The owner lifts the cleaner's filter basket out by its cover, then takes the cover off to empty it. Full and wet, the basket weighs 32 N.

Datum: x from the middle, y from the rim's front edge, z from the rim's top. The rim is 284 x 100 mm with 12 mm corners and 2 mm walls. At each end the basket has a ledge 24 mm long, centred at y 44, with its outer edge at x 144 and its underside at z −13.4. Two mesh pieces of 90 x 62 mm will be welded underneath, centred at x ±88, y 49. When the machine's lid is shut, two fins at x ±25, y 44 stop at z 2.3, to keep the basket down.

There is room up to z 20 and out to x 160, except where the shut lid hangs lower: it and its catch come down to about z 7 at the rear and front edges, and at x ±75, y 87 two of its screws, in cups 13 mm across, reach down to about z 8. Air must escape upward as the machine sinks, even with wet mesh. Wet hands, no tools, chlorinated water. 20,000 a year.

Hooks that flex at every emptying suggest polypropylene, which also welds to its mesh. The cover is a 2 mm plate, so the lid's fins stand 0.3 mm above it. A low rim underneath centres it in the basket.

Two finger wells, 70 mm long and reaching 16 mm below the rim, leave a bar about 11 mm wide between them to pinch. The load hangs at the ends, 16 N on each hook. Two ribs, 13 mm high in the middle and lower towards the hooks, carry it: at the wells' ends 16 x 109 = 1,740 N mm on about 195 mm³ gives 9 MPa. At x ±75 the rear rib still reaches z 13 and passes the cups of the lid's screws by only 0.7 mm, so it can't be made thicker or moved back.

The hooks are square and bite 1.2 mm under the ledges, so weight can't cam them off. Each arm runs on down as a tab that a finger pulls outward to free it.

Four windows carry the mesh. Wet mesh can hold back air, so two open 4 mm holes let it out. Slides form the hooks' upper faces.

The model, in CadQuery:

```python
"""Basket cover.

The origin is on the floor under the machine's middle: the rim's top is at Z = 168, its front edge at Y = 56.
"""

import math
import cadquery as cq

WALL = 2.4
RIB = 1.6
DRAFT = 1
BASKET_TOP, BASKET_WALL, BASKET_CORNER = 168, 2, 12
BASKET_RIM = (142, 56, 156)  # half width, front, rear: 3 litres
HOOK_X = 144
HOOK_Z = 157
HOOK_BITE = 1.2
HOOK_WIDTH = 20
HOOK_THICK = 1.8
HOOK_TAB = (153, 138)
BASKET_GRIP_Y = 105
SPINE_SPAN, SPINE_HEIGHT = 60, 13  # two ribs carry a full basket from the finger wells to the hooks
COVER_MESH, COVER_MESH_X, AIR_HOLE, AIR_HOLE_D = (90, 62), 88, (20, 67), 4  # the air leaves through the cover as the robot sinks, by the two holes even if the mesh is wet
END_MESH_Y = 100
MESH_MARGIN = 4


def tan(degrees):
    return math.tan(math.radians(degrees))


def pad(at, tip, root, size, corner=0, draft=DRAFT):
    """A drafted block, rib or core along Z, of that size at its tip."""
    height = abs(tip - root)
    grow = height * tan(draft)
    profile = cq.Sketch().rect(size[0] + 2 * grow, size[1] + 2 * grow)
    if corner:
        profile = profile.vertices().fillet(corner + grow).reset()
    plane = cq.Plane(origin=(*at, root), xDir=(1, 0, 0), normal=(0, 0, 1 if tip > root else -1))
    return cq.Workplane(plane).placeSketch(profile).extrude(height, taper=draft)


def basket_block(inset, z, height):
    """A block with the outline of the basket's rim, drawn in by inset."""
    half, front, rear = BASKET_RIM
    return (
        cq.Workplane("XY", origin=(0, (front + rear) / 2, z))
        .box(2 * (half - inset), rear - front - 2 * inset, height, centered=(True, True, False))
        .edges("|Z")
        .fillet(BASKET_CORNER - inset)
    )


def finger_wells(grow):
    front, rear = [
        pad((0, BASKET_GRIP_Y + way * 17), BASKET_TOP - 16 - grow, BASKET_TOP + BASKET_WALL, (70 + 2 * grow, 22 + 2 * grow), 6 + grow, 2)
        for way in (-1, 1)
    ]
    return front.union(rear)


def cover_hook(side):
    """A square hook under the basket's ledge; its arm runs on as a tab that a finger pulls outward."""
    inner, barb, (tip_x, tip_z) = HOOK_X + 0.2, HOOK_Z - WALL - 0.1, HOOK_TAB
    section = [
        (inner, BASKET_TOP + 1),
        (inner, barb),
        (HOOK_X - HOOK_BITE, barb),
        (HOOK_X - HOOK_BITE, barb - 0.8),
        (inner + 0.2, barb - 4.5),
        (tip_x, tip_z),
        (tip_x + 1.6, tip_z + 1),
        (inner + HOOK_THICK + 0.2, barb - 3.5),
        (inner + HOOK_THICK, BASKET_TOP + 1),
    ]
    return (
        cq.Workplane("XZ", origin=(0, END_MESH_Y, 0))
        .polyline([(side * x, z) for x, z in section])
        .close()
        .extrude(HOOK_WIDTH / 2, both=True)
    )


def make_basket_cover():
    top, reach = BASKET_TOP + BASKET_WALL, BASKET_RIM[0] - 1
    spine = (
        cq.Workplane("XZ")
        .polyline([(-reach, top), (-reach, top + 4), (-60, top + SPINE_HEIGHT), (60, top + SPINE_HEIGHT), (reach, top + 4), (reach, top)])
        .close()
        .extrude(2, both=True)
        .intersect(pad((0, 0), top + SPINE_HEIGHT, top, (2 * reach - 1, RIB)))
    )
    ears = cq.Workplane("XY", origin=(0, END_MESH_Y, BASKET_TOP)).box(
        2 * (HOOK_X + 0.2 + HOOK_THICK), HOOK_WIDTH, BASKET_WALL, centered=(True, True, False)
    )
    shift = (COVER_MESH[0] - MESH_MARGIN) / 4
    windows = (
        cq.Sketch()
        .push([(side * COVER_MESH_X + way * shift, 0) for side in (1, -1) for way in (1, -1)])
        .rect(COVER_MESH[0] / 2 - 2 * MESH_MARGIN, COVER_MESH[1] - 2.5 * MESH_MARGIN)
        .reset()
        .vertices()
        .fillet(4)
        .reset()
    )
    mesh = cq.Workplane("XY", origin=(0, BASKET_GRIP_Y, BASKET_TOP)).placeSketch(windows).extrude(BASKET_WALL)
    air_holes = (
        cq.Workplane("XY", origin=(0, 0, BASKET_TOP))
        .pushPoints([(side * AIR_HOLE[0], AIR_HOLE[1]) for side in (1, -1)])
        .circle(AIR_HOLE_D / 2)
        .extrude(BASKET_WALL)
    )
    lip = basket_block(BASKET_WALL + 0.5, BASKET_TOP - 3, 3).cut(basket_block(BASKET_WALL + 0.5 + RIB, BASKET_TOP - 3, 3))

    cover = basket_block(0, BASKET_TOP, BASKET_WALL).union(ears).cut(mesh).cut(air_holes)
    cover = cover.union(lip).union(finger_wells(BASKET_WALL)).union(cover_hook(1)).union(cover_hook(-1))
    for way in (1, -1):
        cover = cover.union(spine.translate((0, BASKET_GRIP_Y + way * SPINE_SPAN / 2, 0)))
    return cover.cut(finger_wells(0))


result = make_basket_cover()
```
